A rubber track is kept tight by an M16 screw that pushes its front wheel forward. This part is the fixed point the screw pushes from. 40 a year.

Datum: the screw's axis, which runs lengthwise.
- It sits in a hollow beam: side plates 62 mm to the left and right of the axis, top plate 83 above it.
- A track roller of 90 diameter turns below. Its axle is 74 under the screw and 15 in front of this part's front face.
- The screw must be adjustable from behind and be locked there by a nut.
- Push: 15 kN, when the drive pulls at its peak in reverse and both strands load the wheel.
- Mud and water get in.

15 kN on one M16 screw is modest, but it lands in the middle of a 124 mm span. A plate welded to both sides carries it, and needs no separate nut to push from: laser-cut S355, 20 mm thick, with the M16 thread cut straight through. That gives 1.25 diameters of thread.

The width is the full 124. Downward the plate ends 25 mm below the screw, which keeps it about 6 mm clear of the roller. Upward it runs on to the top plate, 108 mm in all, which gives a long weld at each side.

As a check I let only the lowest 50 mm carry the load, as a beam on two supports: 15,000 × 124 / 4 = 465,000 N mm over (50 − 16) × 20² / 6 = 2,270 mm³, or 205 MPa. The real plate shares it over more height.

The part in CadQuery (millimetres):

```python
"""Bulkhead.

z is the height above the ground: the screw's axis runs along y at x = 0, z = 155.
The front face is at y = 0 and the plate runs back to y = 20. Only BEAM_TOP counts its y from elsewhere, 120 behind the front face.
"""

import cadquery as cq

TRACK_OUT = 155
AXLE_Z = TRACK_OUT
BEAM_IN = 62
BEAM_TOP = (-165, 310, 238, 8)  # top plate: from y, to y, underside, thickness
YOKE_H = 50
BULKHEAD_T = 20

bottom, top = AXLE_Z - YOKE_H / 2, BEAM_TOP[2]

bulkhead = (
    cq.Workplane("XZ")
    .moveTo(0, (bottom + top) / 2)
    .rect(2 * BEAM_IN, top - bottom)
    .moveTo(0, AXLE_Z)
    .circle(16 / 2)
    .extrude(-BULKHEAD_T)
)

result = bulkhead
```
